Two arms of a press brake backgauge travel along a welded base. On its front beam we need a seat for their guide rail and for the rack that drives them.

Datum: top rear edge of the beam at mid-length, y forward, z up. The beam is 76.2 wide and 2460 long.
- Rail: 23 wide, 2440 long, middle at y = 30, underside at z = 28.6, M6 every 60 mm.
- Rack: 24 × 24, 2450 long, back at y = 0, top at z = 28.6, teeth down. It has 21 M6 screws every 120 mm and two 6 mm pins at x = ±780, all at z = 20.6.
- The pinions run under the rack, 5 mm behind y = 0.
- An end stop at each end has M10 screws at y = 13 and 37, z = 16.6, and takes 4.5 kN outward at z = 76.6.

Each of the two pinions thrusts up to 3000 N along the rack and 1.1 kN upward. Rail and rack must be parallel. 200 a year.

Rail and rack must be parallel over 2.4 m, so one piece carries both and their seats are milled in one clamping, after the base has been welded and stress relieved. It is S235 flat bar, which welds to the beam, 54 × 31.75 mm and as long as the beam.

The rail lies in a groove 3.15 deep, against its front wall; 2 mm of room behind lets it be pushed there. The M6 threads are 15 deep.

At the back, a rebate leaves a ledge that overhangs the rack by 3.2 mm. The pinions' upward force presses the rack against it, so the screws needn't hold its height. The rebate runs out through the underside, and no metal is left where the pinions pass. The pin holes are 17 deep.

An end stop levers on its lower edge: 4.5 kN × 76/16 gives 21 kN, or 10.7 kN for each M10 screw. Their threads go 18 deep into the bar's ends.

CAD program (FreeCAD, mm):

```python
"""Front rail pad."""

import math
import FreeCAD as App
import Part
from FreeCAD import Vector

PITCH = {4: 0.7, 5: 0.8, 6: 1, 8: 1.25, 10: 1.5, 12: 1.75}
GUIDES = {25: dict(w=23)}  # profile rails
RAIL_PITCH = 60
BEAM_H = 152.4
BEAM_END = 1230
PAD_W, PAD_H = 50.8, 31.75
LEDGE = 3.175  # the front pad overhangs the back of the rack
Z_SEAT, Z_RAIL_Y, Z_RAIL_L = 181, 30, 2440
END_STOP_SCREWS = [(13, 169), (37, 169)]
RACK_SIZE = 24
RACK_HOLE_Z = 173
RACK_SCREW_XS, RACK_PIN_XS, RACK_PIN = [k * 120 for k in range(-10, 11)], (-780, 780), (6, 40)
UP = Vector(0, 0, 1)
REAR = Vector(0, -1, 0)


def rail_holes(length):
    count = int((length - 14) // RAIL_PITCH) + 1
    return [(k - (count - 1) / 2) * RAIL_PITCH for k in range(count)]


def slab(xs, ys, zs):
    return Part.makeBox(xs[1] - xs[0], ys[1] - ys[0], zs[1] - zs[0], Vector(xs[0], ys[0], zs[0]))


def drilled(points, way, d, depth, tip=False):
    """Holes whose mouths look along way; tip adds the drill's point."""
    into = way * -1
    holes = []
    for p in points:
        holes.append(Part.makeCylinder(d / 2, depth, p, into))
        if tip:
            holes.append(Part.makeCone(d / 2, 0, 0.3 * d, p + into * depth, into))
    return holes


def core(size):
    return math.ceil(10 * (size - PITCH[size]) - 0.01) / 10


def tapped(points, way, size, depth):
    """Blind threads, drilled three pitches deeper."""
    return drilled(points, way, size, depth) + drilled(points, way, core(size), depth + 3 * PITCH[size], tip=True)


PAD_SEAT = Z_SEAT - BEAM_H
RAIL_GROOVE = (Z_RAIL_Y - GUIDES[25]["w"] / 2 - 2, Z_RAIL_Y + GUIDES[25]["w"] / 2)  # the rail lies against its front wall
RACK_REBATE = ((-LEDGE, 0), (0, PAD_SEAT))  # open below, where the pinion passes; the pinion pushes the rack against the ledge


def rail_pad(rear):
    pad = slab((-BEAM_END, BEAM_END), (rear, PAD_W), (0, PAD_H))
    pad = pad.cut(slab((-BEAM_END, BEAM_END), RAIL_GROOVE, (PAD_SEAT, PAD_H)))
    holes = tapped([Vector(x, Z_RAIL_Y, PAD_SEAT) for x in rail_holes(Z_RAIL_L)], UP, 6, 15)
    for side in (-1, 1):
        holes += tapped([Vector(side * BEAM_END, y, z - BEAM_H) for y, z in END_STOP_SCREWS], Vector(side, 0, 0), 10, 18)
    return pad.cut(holes)


def make_front_rail_pad():
    """It seats the front rail and, under a ledge, the rack."""
    pad = rail_pad(-LEDGE)
    pad = pad.cut(slab((-BEAM_END, BEAM_END), *RACK_REBATE))
    holes = tapped([Vector(x, 0, RACK_HOLE_Z - BEAM_H) for x in RACK_SCREW_XS], REAR, 6, 16)
    holes += drilled([Vector(x, 0, RACK_HOLE_Z - BEAM_H) for x in RACK_PIN_XS], REAR, RACK_PIN[0], RACK_PIN[1] - RACK_SIZE + 1, tip=True)
    return pad.cut(holes).removeSplitter()


result = make_front_rail_pad()
Part.show(result)
```
